- Vertical pivot of a front caster on a robotic mower. It turns freely, and drops 8 mm when the wheel leaves the ground, which a magnetic switch must notice.
- Heights are from the underside of the fork's crown, over the wheel.
- Fork: glass-filled nylon, bored 7.72 mm from 0 to 14. The part is fixed in it.
- Two flanged plain bushes, nominal bore 8 mm, which closes a little when they are pressed in. Their outer faces are at 14 and 68.5.
- A 7 mm DIN 6799 clip on top of the upper bush ends the drop.
- The switch's face is at 83.5, and works with a 6 x 3 mm magnet at the part's tip.
- Load: 100 N level at the wheel's axle, 42 mm below the crown.
- Mud, rain, fertiliser; 40,000 a year.

This pin has to fall by the weight of a fork and wheel alone, so free running counts for more than close guidance. The shank is 7.8 mm, 0.2 mm under the bushes' nominal bore, and still presses into the fork's 7.72 mm hole.

A 13 mm head, 2.6 mm thick, sits under the crown and carries the fork and wheel when they hang. The clip groove starts at 76.5: the upper bush's face at 68.5 plus the 8 mm drop. The clip is listed for 8 mm shafts upward, so its hold needs a test. The tip ends at 82, so the switch is 1.5 mm away on the ground and 9.5 mm away after the drop. The magnet is glued into a seat 6.1 mm wide and 3 mm deep.

Bending is worst at the lower bush: 100 N × 56 mm = 5.6 N m, or 120 MPa in a 7.8 mm round. Stainless 304 carries that and doesn't rust in its bushes. It is headed from wire.

The model, in build123d:

```python
"""Caster spindle. A magnet is glued into its tip."""

import math
from build123d import *

WALL = 3.5
RIM_Z = 153
MAGNET_SEAT = (6.1, 3)  # for a glued 6 x 3 magnet
CROWN_Z = 82
PIN_D = 7.95
GROOVE_D = 7
GROOVE_W = 0.95
CASTER_DROP, BUSH_FLANGE = 8, 1  # a caster drops when it leaves the ground
SWIVEL_D = 7.8  # the spindle falls freely through its 8 mm bushes, which close when they are pressed in
EAR_Z = RIM_Z - WALL
SPINDLE_GRIP = EAR_Z + BUSH_FLANGE + CASTER_DROP - CROWN_Z
SPINDLE_TAIL = 5.5


def lean(degrees):
    return math.tan(math.radians(degrees))


def outline(corners, grow=0, z=0):
    """The wire through corners (x, y, radius) at height z, grown outward by grow."""
    points = [Vector(c[0], c[1], z) for c in corners]
    way = math.copysign(1, sum(a.cross(b).Z for a, b in zip(points, points[1:] + points[:1])))
    bends = []
    for k, corner in enumerate(corners):
        u, v = (points[k] - points[k - 1]).normalized(), (points[(k + 1) % len(points)] - points[k]).normalized()
        turn = math.atan2(u.cross(v).Z, u.dot(v))
        tip = points[k] + Vector(u.Y + v.Y, -u.X - v.X) * (way * grow / (1 + u.dot(v)))
        r = max(corner[2] + grow * way * math.copysign(1, turn), 0.4) if corner[2:] and corner[2] else 0
        run = r * abs(math.tan(turn / 2))
        bends.append((tip - u * run, tip + (v - u).normalized() * (r / math.cos(turn / 2) - r), tip + v * run) if r else (tip,))
    edges = []
    for bend, following in zip(bends, bends[1:] + bends[:1]):
        edges += [Edge.make_three_point_arc(*bend)] if len(bend) == 3 else []
        edges.append(Edge.make_line(bend[-1], following[0]))
    return Wire(edges)


def turned(corners):
    """A section (radius, z, corner radius), revolved about z."""
    return Solid.revolve(Plane.XZ * Face(outline(corners)), 360, Axis.Z)


def peg(d, z0, z1, draft=0, at=(0, 0)):
    """A round boss or pin, d across at its tip z1 and wider toward z0 by its draft."""
    return Pos(at[0], at[1]) * turned([(0, z0), (d / 2 + lean(draft) * abs(z1 - z0), z0), (d / 2, z1), (0, z1)])


def clip_end(grip, tail=4, d=PIN_D):
    """The section of a pin's end, with a groove for a DIN 6799 size 7 clip at grip."""
    r = d / 2
    return [(r, grip), (GROOVE_D / 2, grip), (GROOVE_D / 2, grip + GROOVE_W), (r, grip + GROOVE_W), (r, grip + tail - 1), (r - 0.4, grip + tail), (0, grip + tail)]


def headed_pin(grip, tail=4, d=PIN_D):
    """Its head lies under z = 0."""
    with BuildPart() as pin:
        add(turned([(0, -2.6), (6.5, -2.6, 0.5), (6.5, 0, 0.3), (d / 2, 0, 0.25), *clip_end(grip, tail, d)]))
    return pin.part


tip = SPINDLE_GRIP + SPINDLE_TAIL
with BuildPart() as spindle:
    add(headed_pin(SPINDLE_GRIP, SPINDLE_TAIL, SWIVEL_D))
    add(peg(MAGNET_SEAT[0], tip - MAGNET_SEAT[1], tip + 1), mode=Mode.SUBTRACT)

result = spindle.part
```
